A quarter-turn latch keeps a side door of an industrial truck shut, and this piece is the tongue that turns behind the fixed side plate. It sits on an 8 mm square spindle end, 2.9 mm long with an M5 thread in it, whose Ø12 shoulder stands 0.5 mm behind the plate's inner face; measured from the spindle's axis, the door opening ends 60 mm above and at least 123 mm to either side. It must hold against a 50 N pull at the handle, indoors, and 300 are needed a year.

Shut, the tongue must reach past the opening's upper edge. Turned by 90°, it must swing free. A length of 75 mm from the spindle overlaps the plate by 15 mm and stays well inside the 123 mm at the sides.

It is laser-cut from 3 mm S235 and zinc-plated. That thickness stands 0.1 mm proud of the square, so a washer and screw clamp the tongue and not the spindle. But 3 mm sheet may come up to 0.2 mm thin, and the washer would then seat on the square and leave the tongue loose: measure the sheet before cutting, and use none under 2.95 mm. The hole is 8.2 mm square.

The pull bends it most across the hole: 50 N × 60 mm on 15.2 × 3 mm gives about 130 MPa, which S235 bears. The sides taper from 24 to 20 mm, and all corners are rounded for the hand that reaches in.

The model, in CadQuery:

```python
"""Latch cam."""

import cadquery as cq

CAM_T = 3

cam = (
    cq.Workplane("XY")
    .polyline([(-12, -12), (12, -12), (10, 75), (-10, 75)])
    .close()
    .extrude(CAM_T)
    .edges("|Z and <Y")
    .fillet(8)
    .edges("|Z and >Y")
    .fillet(6)
    .faces(">Z")
    .workplane(origin=(0, 0, CAM_T))
    .rect(8.2, 8.2)
    .cutThruAll()
)

result = cam
```
